Cleaning water has to pass through a drone's telescopic lance at 200 bar and 6.4 l/min. Design the line inside the sliding tube. It moves with that tube.

The sliding tube has a 23 mm bore. It is straight, then turns 12 degrees at a centre-line radius of 100 mm. Call the start of that bend zero.
- Rear: the inlet fitting's mouth is at −460 mm.
- Front: the nozzle holder's mouth is 137 mm past the end of the bend.
- Both fittings have M8 × 1 ports, facing the line. Each seals on a soft ring at its floor and needs 12 mm of the line's end inside.
- Supports inside the tube have 8.2 mm holes on its centre line.

Each end is tightened with 4 N m. Detergent and standing water are normal. Make 60 a year.

Pressure and detergent point to stainless 316, passivated. The 8.2 mm supports and M8 ports set the outside at 8 mm, and the bore is the free choice.

A 1.5 mm wall leaves a 5 mm bore. The water then runs at 5.4 m/s and loses only about half a bar over the length. The thread's root, about 6.8 mm across, is the weakest place: 20 MPa × (3.4² + 2.5²) / (3.4² − 2.5²) = 67 MPa of hoop stress, about a third of the steel's yield. Tightening adds about 150 MPa of pressure along the pipe at its end, so 4 N m must not be exceeded.

The pipe follows the tube's centre line: 472 mm straight, 12 degrees at 100 mm radius, then 149 mm straight. That radius is over twelve times the diameter, so the bend is gentle. Each end carries 12 mm of M8 × 1 thread. One bent piece avoids any joint inside the lance.

The part in FreeCAD (millimetres):

```python
"""Water pipe. It slides with the inner tube, and draws the hose into the outer one.

z runs forward along the straight part. The bend, the brief's zero, starts at z = 400; PIPE_TO counts from 22 mm past the bend's end.
"""

import FreeCAD as App
import Part
from FreeCAD import Vector

BEND_Z, BEND_R, BEND, NECK_RUN = 400, 100, 12, 22
PIPE_D = 8
PIPE_WALL = 1.5
PIPE_FROM = -72
PIPE_TO = 127


def disc(radius, z):
    return Part.Face(Part.Wire(Part.makeCircle(radius, Vector(0, 0, z))))


d = PIPE_D
wall = PIPE_WALL
start = PIPE_FROM
run = NECK_RUN + PIPE_TO

bend_centre = Vector(0, -BEND_R, BEND_Z)
bend_axis = Vector(1, 0, 0)
bend_end = App.Rotation(bend_axis, BEND).multVec(Vector(0, 0, 1))

ring = disc(d / 2, start).cut(disc(d / 2 - wall, start)).Faces[0]
straight = ring.extrude(Vector(0, 0, BEND_Z - start))

ring = ring.translated(Vector(0, 0, BEND_Z - start))
arc = ring.revolve(bend_centre, bend_axis, BEND)

ring = ring.rotated(bend_centre, bend_axis, BEND)
neck = ring.extrude(bend_end * run)

result = straight.fuse([arc, neck]).removeSplitter()
Part.show(result)
```
